- Closes the mouth of a floor scrubber's dirty-water tank. The user looks in for foam and dirt at each stop, and opens it to rinse the tank.
- Datum: middle of the mouth.
- Mouth: 112 mm along the machine (x), 300 mm across (y), in a flat tank top. The flat ends 74 mm ahead of the middle.
- A foam gasket, 4 mm thick, lies round the mouth and seals when squeezed to 2.8 mm.
- Two hand knobs with M6 studs screw into the tank at x 0, y ±174. The tank is rotationally moulded polyethylene, and its threaded inserts stray by up to 2 mm.
- A blower draws air from the tank; allow 15 kPa of vacuum with the hose blocked.
- Dirty water, mild detergent, indoors.
- 600 a year.

If the lid is clear, the user can check the tank without opening it. A flat acrylic sheet does this and is laser cut in one pass, edges and holes included, with no tool to pay for.

It measures 144 × 390 mm with 20 mm corners. The long edges overlap the mouth by 16 mm, room for the gasket, and stay 2 mm inside the end of the flat. Across, it runs 45 mm past the mouth at each end, where two 10 mm holes take the knobs outside the sealed opening. They give the M6 studs 2 mm of play each way, as much as the tank's inserts stray. The usual 6.6 mm holes would give 0.3 mm, and the knobs could miss their threads. An M6 washer of 18 × 1.6 mm under each knob covers the hole; a 16 mm stud then still reaches 16 − 1.6 − 6 − 2.8 = 5.6 mm into its insert. With stray and play together, the lid can lie up to 4 mm off the middle. At worst a long edge then stands 2 mm past the flat, or overlaps the mouth by 12 mm, which is still enough for the gasket.

Vacuum pulls the lid onto its gasket, so two knobs are enough. The sheet is 6 mm thick. Over the 112 mm span, 15 kPa gives about 0.7 × 0.015 × 112² / 6² = 3.7 MPa and some 0.5 mm of sag, both small for acrylic.

CAD program (CadQuery, mm):

```python
"""Tank lid, drawn in its place on the machine: the middle of the mouth is at x 1018, y 0, z 953, and x runs to the rear."""

import cadquery as cq

SIDES = (-1, 1)

TANK_TOP = 953
GASKET_GAP = 2.8
LID_T = 6
LID_Z = TANK_TOP + GASKET_GAP
LID = (946, 1090, -195, 195, 20)
LID_SEATS = [(0, s * 174) for s in SIDES]
LID_HOLE = 10  # under wide washers: the tank's inserts stray by up to 2 mm

u0, u1, v0, v1, radius = LID

lid = (
    cq.Workplane("XY", origin=((u0 + u1) / 2, (v0 + v1) / 2, LID_Z))
    .box(u1 - u0, v1 - v0, LID_T, centered=(True, True, False))
    .edges("|Z")
    .fillet(radius)
    .faces(">Z")
    .workplane()
    .pushPoints(LID_SEATS)
    .hole(LID_HOLE)
)

result = lid
```
